Before each cut on our hand shear, this bar clamps the sheet just ahead of the blades. Make 300 a year. Origin: arm pivot for x (along the cut), cutting plane for y (rearward), table top for z.

- Sheet: x = 93 to 1,343, where a side guide 10 mm high begins. Folded edges 6 mm thick must pass when it is open.
- Support beam: rear face at y = -22. Two 8 mm shoulder screws at x = 208 and 830, z = 24, have heads from y = -9.6.
- Crank: axis at x = 631, z = 70; 14 mm pin on a 5 mm throw. The bar must stop it 8 degrees past dead centre, open and shut.
- Pivot shaft: 31 mm radius at x = 0.
- Rubber strip, 12 x 5 mm, glued underneath.

The crank presses with up to 1,300 N. The bar should bear evenly, and narrow blanks at the side guide must be gripped too.

The bar hangs on the crank pin near its mid-length, so it can rock and bear evenly. A horizontal slot turns the pin's circle into lift. It ends 0.7 mm past the crank's axis (5 x sin 8°), which stops the crank just over centre and keeps the clamp open or shut.

The slot lies 61.5 mm above the sole. With the rubber on, that gives 8.5 mm of opening and 1.5 mm of squeeze on a bare table. The sole is hollow by 0.8 mm, so the ends grip first, where narrow blanks lie.

Two upright slots, 8.3 mm wide, run on the shoulder screws and keep the bar off the blade. The bar reaches from x = 38, clear of the shaft, to 1,329, 14 mm short of the side guide.

It is 12 mm C45 plate, as wide as the rubber, laser cut, with sole and slots milled. The plate is bought ground flat to 12 mm: the beam and the screw heads leave 12.4 mm, and plate as rolled may be thicker. If only the ends bore, the far guide slot would see 597 N x 499 mm / 2,239 mm³ = 133 MPa.

The part in CadQuery (millimetres):

```python
"""Pressure bar. Lies flat, with its front on top. The origin is the arm's pivot and y runs up, so the table top is at y = -47."""

import math
import cadquery as cq

PIVOT_UP = 47
ECCENTRIC = (631, 23)
CRANK_D = 14
THROW = 5
CRANK_AT, PAST_CENTRE = 225, 8  # the crank goes past dead centre at both ends
PRESSER_X = (38, 1329)
PRESSER_H = 53
PRESSER_T = 12
STRIP_T, CAMBER = 5, 0.8  # the sole is rubber, and hollow along its length, so that its ends grip first
KEEPERS = [(208, -23), (830, -23)]
CRANK_Z = THROW * math.sin(math.radians(CRANK_AT))
CLAMP_LIFT = (-THROW - CRANK_Z, THROW - CRANK_Z)
SOLE = STRIP_T - PIVOT_UP  # the rubber just touches the table; the crank's last 1.5 mm spring bar and beam to 550 N, a sheet to more

(a, b), x, top, lug = PRESSER_X, ECCENTRIC[0], PRESSER_H - PIVOT_UP, ECCENTRIC[1] + 17

CRANK_END = THROW * math.sin(math.radians(PAST_CENTRE))
crank_slot = (x - THROW - 1, x + CRANK_END)
keeper_slot = (-CLAMP_LIFT[1] - 0.5, -CLAMP_LIFT[0] + 1)

bar = (
    cq.Workplane("XY")
    .moveTo(a, SOLE)
    .threePointArc(((a + b) / 2, SOLE + CAMBER), (b, SOLE))
    .lineTo(b, top - 22)
    .lineTo(b - 22, top)
    .lineTo(x + 85, top)
    .lineTo(x + 72, lug)
    .lineTo(x - 40, lug)
    .lineTo(x - 60, top)
    .lineTo(a, top)
    .close()
    .extrude(PRESSER_T)
)

# upper corners at the ends, then the corners of the lug
bar = (
    bar.edges("|Z")
    .filter(lambda e: e.Center().y > SOLE + 1 and abs(e.Center().x - x) > 100)
    .fillet(5)
)
bar = bar.edges("|Z").filter(lambda e: abs(e.Center().x - x) < 100).fillet(8)

# slots for the crank and the keepers
bar = (
    bar.pushPoints([(sum(crank_slot) / 2, ECCENTRIC[1] + CRANK_Z)])
    .slot2D(crank_slot[1] - crank_slot[0] + CRANK_D, CRANK_D)
    .cutBlind(PRESSER_T)
)
bar = (
    bar.pushPoints([(u, v + sum(keeper_slot) / 2) for u, v in KEEPERS])
    .slot2D(keeper_slot[1] - keeper_slot[0] + 8.3, 8.3, 90)
    .cutBlind(PRESSER_T)
)

result = bar
```
